- Job: hold a cable gland on a robot's swing axis, so that five lines twist only below it.
- Datum: swing axis and floor; x forward, y left, z up, in mm.
- Gland: M90 × 2, upright on the axis. Its 100 mm hexagon rests at z 806, its thread reaches down to z 790, and its lock nut is 8 high.
- Support: an upright iron wall, face at y −80, facing the axis. It has M6 threads at (x 140, z 588) and (176, 552), and 8 mm pins standing 8 out at (140, 552) and (176, 588).
- Load: 100 N downward from the cables, with jolts, and 5 N m of twist about the axis.
- It turns with the robot, in a damp hall.
- 1,500 a year.

The gland lies 80 mm out from the wall and well above its threads, so the bracket needs an upright leg and a level shelf. One sheet with one bend gives both, without a weld.

Steel 6 mm thick fits the gland: its 16 mm of thread takes the shelf and the 8 mm nut. The leg is 64 mm wide. Bent by 100 N at 77 mm, it sees 7,700 / 384 = 20 MPa, so strength is no worry.

The leg runs down and widens sideways into a foot at the threads. There the load, 158 mm off to the side, turns the foot with 16 N m. Two M6 at 10 kN, 51 mm apart, hold 76 N m by friction. The pins pass through 9 mm holes: the fitter hangs the bracket on them and has both hands free for the screws.

The gland's hole is 90.5 mm. The blank is laser-cut, bent at 8 mm inside radius, tumbled and powder coated. The foot's back and a 14 mm circle under each screw's head are masked: 10 kN stretches so short a screw by only 0.03 mm, and a coat that creeps as much would undo the grip. Once it is fitted, a bead of sealant round the foot's edge, the pins and the screws' heads keeps the damp off the bare steel.

The part in build123d (millimetres):

```python
"""Trunk bracket."""

from build123d import *

CENTRE = [(0, 0)]
CLEAR = {3: 3.4, 4: 4.5, 5: 5.5, 6: 6.6, 8: 9, 10: 11, 12: 13.5, 16: 17.5, 24: 30}


def outline(points):
    """The sketch of a polygon; a corner (u, v, r) is rounded."""
    if sum(a[0] * b[1] - a[1] * b[0] for a, b in zip(points, [*points[1:], points[0]])) < 0:
        points = points[::-1]
    with BuildSketch() as shape:
        Polygon(*[p[:2] for p in points], align=None)
        for u, v, r in (p for p in points if len(p) == 3):
            fillet(shape.vertices().sort_by_distance((u, v, 0))[0], r)
    return shape.sketch


OIL_FLOOR = 176
TWIST_FOOT = OIL_FLOOR + 14
TWIST_LENGTH = 600
TWIST_TOP = TWIST_FOOT + TWIST_LENGTH
SHOULDER_WALL_SPAN = (-116, -80)
TRUNK_SHEET, TRUNK_BEND, SHELF_RADIUS, SHELF_ROOT = 6, 8, 58, (40, 104)
GLAND_THREAD = 90
TRUNK_LEG_BACK, SHELF_UNDER = SHOULDER_WALL_SPAN[1], TWIST_TOP + 10
TRUNK_LEG_FACE, SHELF_TOP = TRUNK_LEG_BACK + TRUNK_SHEET, SHELF_UNDER + TRUNK_SHEET
TRUNK_BEND_AT = (TRUNK_LEG_FACE + TRUNK_BEND, SHELF_UNDER - TRUNK_BEND)
TRUNK_LEG = [(SHELF_ROOT[0], TRUNK_BEND_AT[1]), (SHELF_ROOT[0], 650, 50), (125, 535, 12), (195, 535, 12), (195, 585, 20), (SHELF_ROOT[1], 700, 60), (SHELF_ROOT[1], TRUNK_BEND_AT[1])]
SHELF = [(SHELF_ROOT[0], TRUNK_BEND_AT[0]), (SHELF_ROOT[1], TRUNK_BEND_AT[0]), (SHELF_ROOT[1], -20, 40), (26, SHELF_RADIUS, 50),
         (-SHELF_RADIUS, SHELF_RADIUS, 56), (-SHELF_RADIUS, -SHELF_RADIUS, 56), (SHELF_ROOT[0], -SHELF_RADIUS, 4)]
TRUNK_LEG_SCREWS, TRUNK_LEG_DOWELS = [(140, 588), (176, 552)], [(140, 552), (176, 588)]


def point(axis, spot, along):
    u, v = spot
    return Vector({"X": (along, u, v), "Y": (u, along, v), "Z": (u, v, along)}[axis])


def plane(axis, along):
    return {"X": Plane.YZ.offset(along), "Y": Plane.XZ.offset(-along), "Z": Plane.XY.offset(along)}[axis]


def pad(axis, sketch, start, end, mode=Mode.ADD):
    extrude(plane(axis, start) * sketch, abs(end - start), dir=point(axis, (0, 0), end - start).normalized(), mode=mode)


def discs(d, spots=CENTRE):
    with BuildSketch() as circles:
        with Locations(*spots):
            Circle(d / 2)
    return circles.sketch


def trunk_leg():
    with BuildSketch() as leg:
        add(outline(TRUNK_LEG))
        add(discs(CLEAR[6], TRUNK_LEG_SCREWS), mode=Mode.SUBTRACT)
        add(discs(CLEAR[8], TRUNK_LEG_DOWELS), mode=Mode.SUBTRACT)
    return leg.sketch


def trunk_shelf():
    with BuildSketch() as shelf:
        add(outline(SHELF))
        Circle(GLAND_THREAD / 2 + 0.25, mode=Mode.SUBTRACT)
    return shelf.sketch


with BuildSketch() as bend:
    Circle(TRUNK_BEND + TRUNK_SHEET)
    Circle(TRUNK_BEND, mode=Mode.SUBTRACT)
    Rectangle(TRUNK_BEND + TRUNK_SHEET, TRUNK_BEND + TRUNK_SHEET, align=(Align.MAX, Align.MIN), mode=Mode.INTERSECT)
with BuildPart() as bracket:
    pad("Y", trunk_leg(), TRUNK_LEG_BACK, TRUNK_LEG_FACE)
    pad("X", Pos(*TRUNK_BEND_AT) * bend.sketch, *SHELF_ROOT)
    pad("Z", trunk_shelf(), SHELF_UNDER, SHELF_TOP)

result = bracket.part
```
